- Six power leads leave an alternator through an opening in its round shell. A frame must stand round that opening and reach up to a soft seal. Two equal pieces make one frame, and this is one of them.
- Datum: x along the shaft from the opening's middle, y across, z up from the shaft axis.
- Shell: 716 mm outside diameter. Opening: 196 mm along x, 256 mm across y.
- Leads: 26 mm thick, at x −70, 0 and 70, y ±60.
- Seal: a sponge ring 12 mm thick under a fixed floor at z 420. It covers x ±98 to ±120 and y ±129 to ±150.
- The alternator moves on rubber mounts, while the floor does not.
- The only load is the squeezed sponge.
- Certified welders are scarce.
- 800 pieces a year.

Two identical angles close the frame. Each has one fold, so only two of the four corners need a weld. They are laser-cut from 3 mm S235, folded, and welded to the shell and to each other.

- The frame measures 220 × 280 mm outside. It stands 9 mm back from the opening's edges, which leaves a ledge of shell beside the weld. Its upper edge meets the sponge 8 mm or more from either rim of the ring.
- The top is at z 412. The floor is 8 mm higher, so the edge presses 4 mm into the 12 mm sponge. The alternator can sink by about that much before a gap opens.
- The leg across the shaft has a lower edge cut to the shell's curve. The leg along the shaft has a straight edge, which ends 2 to 3 mm above the shell. The weld fills that gap.

CAD program (CadQuery, mm):

```python
"""Lead collar. One of two angles that frame the leads' opening."""

from math import sqrt
import cadquery as cq


def about(middle, size):
    return middle - size / 2, middle + size / 2


def row(middle, pitch, count):
    return [middle + pitch * (i - (count - 1) / 2) for i in range(count)]


BEND = {2: 2, 3: 3, 4: 4, 5: 5, 6: 8, 12: 20}  # thickness: inside radius
CRANK_X = 2010
FRAME_D = 716
POLE_PITCH = 70
BREAKER_X = 1110
LEAD_X = row(BREAKER_X - CRANK_X, POLE_PITCH, 3)
COLLAR_X = about(LEAD_X[1], 220)
COLLAR_HALF = 140
COLLAR_T = 3
COLLAR_TOP = 412

half, foot = (COLLAR_X[1] - COLLAR_X[0]) / 2, sqrt((FRAME_D / 2) ** 2 - (COLLAR_HALF - 8) ** 2)
inner_x, inner_y = half - COLLAR_T, COLLAR_HALF - COLLAR_T
bend_x, bend_y = inner_x - BEND[COLLAR_T], inner_y - BEND[COLLAR_T]

# The folded angle, with its bend drawn in the profile
collar = (
    cq.Workplane("XY", origin=(0, 0, foot))
    .moveTo(half, -inner_y)
    .lineTo(half, bend_y)
    .tangentArcPoint((bend_x, COLLAR_HALF), relative=False)
    .lineTo(-half, COLLAR_HALF)
    .lineTo(-half, inner_y)
    .lineTo(bend_x, inner_y)
    .tangentArcPoint((inner_x, bend_y), relative=False)
    .lineTo(inner_x, -inner_y)
    .close()
    .extrude(COLLAR_TOP - foot)
)

# The foot is cut to sit on the round frame
frame = cq.Workplane("YZ").circle(FRAME_D / 2).extrude(half, both=True)

result = collar.cut(frame)
```
